- Closes the back of a dispensing cabinet, over the drawer locks. Only key holders may take it off, and no blade should get in round it.
- Datum: top of the carcass floor, on the middle plane.
- Side seats: flat flanges from 350 to 380 mm out, which end 903 mm up. Above and below the catch they begin 354 mm out. Each has M4 threads 364 mm out, at heights 51, 451 and 851 mm.
- Each seat's inner edge, at 350 mm, turns forwards by 15 mm and offers a catch from 31 to 871 mm high.
- The floor sheet ends 2 mm in front of the seats. A band overhead ends 943 mm up, and its outer face stands 0.9 mm behind the seats. The band's side walls, 379 to 380 mm out, come down to 904 mm, and their rear edges stand 1.3 mm in front of the seats' faces.
- Two bought key locks: barrel 19 mm with 16 mm flats, 16 mm long under its head, cam reaching 35 mm from the axis.
- Indoor use; handled bare-handed by fitters. 200 a year.

This panel keeps people out and carries no other load, so thin sheet will do if its free edges are stiff. I use 0.91 mm DC01, which also brings its outer face level with the band above.

Top and bottom edges are folded forwards by 14 mm. The lower fold lies over the floor sheet by 11 mm, so a blade meets steel there. Above the upper fold, a 1 mm seam lets the panel go on. Both folds are 704 mm wide. The lower one passes between the side seats with 2 mm to spare at each end, and the upper one lies above them. The flat sheet is 756 mm wide and covers the seats. Beside the folds it reaches as far down and up as they do, parted from them by 0.5 mm slits. With folds of 692 mm and no sheet beside them, each end of the lower one would leave a hole 8 mm wide and 3 mm high, and the top seam would open to 3.7 mm at its ends.

A bare top seam would let a 1 mm blade in. So a strip of the same sheet, 756 x 30 mm, is spot welded outside from 922 to 952 mm up, and laps the band by 9 mm. Above the seats, the flat sheet alone would leave a 1.3 mm slit at each side, behind the band's side walls. So an angle of the same sheet is spot welded inside each top corner, from 903.5 to 942 mm up. Its free leg has its outer face 376 mm out and stands 7 mm forwards, across the slit's way in. The holes left at the top corners are at most 1 mm high and 4 mm wide, and the slits at the lower fold's ends are 0.5 mm wide and reach 3 mm above the floor. All are too small for a knife's blade.

The band's own rear corners are open by 1 mm, from 943 mm up, where the angles can't reach. I ask the band's designer to weld them shut, flush with its outer face.

The lock holes stand 325 mm out. There the 35 mm cam reaches 10 mm behind the catch at 350 mm. Their flats stop the barrels from turning. Six 5.5 mm holes take the M4 screws with play for the welded carcass. The panel, its strip and its angles are laser cut, brushed to blunt their edges, folded, spot welded together and powder coated.

CAD program (build123d, mm):

```python
"""Rear panel. Origin: in the outer face, on the middle plane, 451 mm above the top of the carcass floor; z is up and -y forwards. Two key locks keep it shut over the drawer locks."""

from build123d import *

THIN = 0.91
LIGHT = 1.21
EDGE_BREAK = 0.25  # coated sheets too large to tumble are brushed on both sides before folding; drawn where a hand meets the edge
WIDTH = 760
PLINTH, CARCASS, LEDGE = 151, 1055, 1109  # heights of the seams
SEAM = 1
SIDE = WIDTH / 2
FLOOR_TOP = PLINTH + LIGHT
SKIRT_HEM = 14
REAR_FLANGE = 30
REAR_BAND = 14
REAR_SCREW_X, REAR_SCREW_Z = 364, (-400, 0, 400)
REAR_LOCK_X = 325
REAR_LOCK_Z = 100
CARCASS_MID = (PLINTH + CARCASS) / 2
LOCK_HOLE = (19.5, 16.4)
FOLD_HALF, FOLD_SLIT = SIDE - REAR_FLANGE + 2, 0.5  # the lower fold ends 2 mm short of the seats; slits part the folds from the flat sheet beside them
STRIP = (20, 10)  # below and above the panel's top edge
ANGLE_X, ANGLE_END, ANGLE_LEG, ANGLE_GAP = 376, 8, 20, 0.7  # free leg's outer face and front edge, welded leg, gap above the seats


def section(corners, t):
    """The section of a folded sheet: corners are the mould lines of one face, and the metal lies to their left."""
    near = [Vector(*c) for c in corners]
    ways = [(b - a).normalized() for a, b in zip(near, near[1:])]
    lefts = [Vector(-w.Y, w.X) for w in ways]
    far = [p + (m + n) * t / (1 + m.dot(n)) for p, m, n in zip(near, [lefts[0], *lefts], [*lefts, lefts[-1]])]
    with BuildSketch() as sketch:
        Polygon(*near, *reversed(far), align=None)
        for a, b, p, q in zip(ways, ways[1:], near[1:], far[1:]):
            outside, inside = (p, q) if a.cross(b).Z > 0 else (q, p)
            fillet(sketch.vertices().sort_by_distance(outside)[0], 2 * t)
            fillet(sketch.vertices().sort_by_distance(inside)[0], t)
    return sketch.sketch


def break_edges(piece, size, shortest=5):
    """Breaks the cut edges of a folded sheet along both its skins, but for round holes and the short edges at corners. With no size, the sheet stays as the laser leaves it."""
    if not size:
        return
    beside = {}
    for face in piece.faces():
        for edge in face.edges():
            beside.setdefault(edge, []).append(face)
    skins = list(piece.faces().sort_by(SortBy.AREA)[-2:])
    for face in skins:  # each skin runs on round its bends
        for edge in face.edges():
            skins += [other for other in beside[edge] if other not in skins and other.normal_at(edge @ 0.5).dot(face.normal_at(edge @ 0.5)) > 0.999]
    chamfer([edge for edge in piece.edges().filter_by(GeomType.LINE) if edge.length > shortest and sum(face in skins for face in beside[edge]) == 1], size)


def across(y):
    """The plane of x and z at depth y; it extrudes toward the front."""
    return Plane.XZ.offset(-y)


def lock_hole(over, flats):
    """The cut-out of a 19 mm cam lock."""
    with BuildSketch() as hole:
        Circle(over / 2)
        Rectangle(2 * over, flats, mode=Mode.INTERSECT)
    return hole.sketch


broken = EDGE_BREAK

low, high = FLOOR_TOP + 0.3 - CARCASS_MID, LEDGE - REAR_BAND - SEAM - CARCASS_MID
with BuildPart() as panel:
    with BuildSketch(across(0)):
        with Locations((0, (low + high) / 2)):
            Rectangle(WIDTH - 4, high - low)
        with Locations((0, low), (0, high)):  # relief for the folds' bends
            Rectangle(2 * (FOLD_HALF + FOLD_SLIT), 6 * THIN, mode=Mode.SUBTRACT)
    extrude(amount=THIN)
    extrude(Plane.YZ * section([(-SKIRT_HEM, low), (0, low), (0, high), (-SKIRT_HEM, high)], THIN), FOLD_HALF, both=True)
    for side in (-1, 1):
        extrude(across(0) * Pos(side * REAR_LOCK_X, REAR_LOCK_Z) * lock_hole(*LOCK_HOLE), THIN, mode=Mode.SUBTRACT)
    with Locations(across(0)):
        with Locations(*[(s * REAR_SCREW_X, z) for s in (-1, 1) for z in REAR_SCREW_Z]):
            Hole(5.5 / 2, 2 * THIN)
    break_edges(panel, broken)
    with BuildSketch(across(0)):  # the strip, spot welded outside, laps the band over the top seam
        with Locations((0, high - STRIP[0])):
            Rectangle(WIDTH - 4, sum(STRIP), align=(Align.CENTER, Align.MIN))
    extrude(amount=-THIN)
    chamfer(panel.faces().sort_by(Axis.Y)[-1].edges(), broken)
    foot = CARCASS - CARCASS_MID + ANGLE_GAP
    for side in (-1, 1):  # angles, spot welded inside, stand across the slits above the seats
        corners = [(side * ANGLE_X, -ANGLE_END), (side * ANGLE_X, -THIN), (side * (ANGLE_X - ANGLE_LEG), -THIN)]
        extrude(Plane.XY.offset(foot) * section(corners[::side], THIN), high - foot)

result = panel.part
```
